During launch, a carrier's jaws hold a small rover by the rims of its two end decks; this pad lies between jaw and deck and protects the circuit board's surface. The deck's edge has a corner 59.65 mm from the rover's axis, and falls away by 11.25° on both sides of it. The jaw is centred on that corner, is 22 mm wide and reaches in to 55.65 mm from the axis. A soldered wire runs across just inside, with its outer edge at 54.65 mm. Each jaw can press with about 90 N at 60 g. Sixteen are needed a year, for vacuum and -50 to 80 °C.

The pad only spreads a jaw's pressure and takes the scuffing, so a flat piece of film is enough. It is PET, 0.3 mm thick, cut by laser and bonded to the deck.

It is as wide as the jaw, 22 mm, and runs from 54.8 to 59.3 mm from the axis. That keeps it 0.15 mm clear of the wire and about 0.35 mm inside the deck's edge, so nothing overhangs that could be peeled off. Its outer side has two slopes of 11.25° that follow the deck, which leaves 2.3 mm of depth at the ends and 4.5 mm in the middle.

The jaw covers about 56 mm² of it. At 90 N the pressure is 1.6 MPa, which is low for PET even when warm.

CAD program (build123d, mm):

```python
"""Holder pad. It lies on the deck at z = 0; X points outward, and the rover's axis is at x = -54.8."""

import math
from build123d import *

SIDES = 16
FACET = 360 / SIDES
PAD_W, PAD_IN, PAD_OUT, PAD_T = 22, 54.8, 59.3, 0.3


def pad_outline():
    shoulder = PAD_OUT - PAD_IN - PAD_W / 2 * math.tan(math.radians(FACET / 2))
    with BuildSketch() as outline:
        Polygon((0, -PAD_W / 2), (shoulder, -PAD_W / 2), (PAD_OUT - PAD_IN, 0), (shoulder, PAD_W / 2), (0, PAD_W / 2), align=None)
    return outline.sketch


with BuildPart() as pad:
    extrude(pad_outline(), PAD_T)

result = pad.part
```
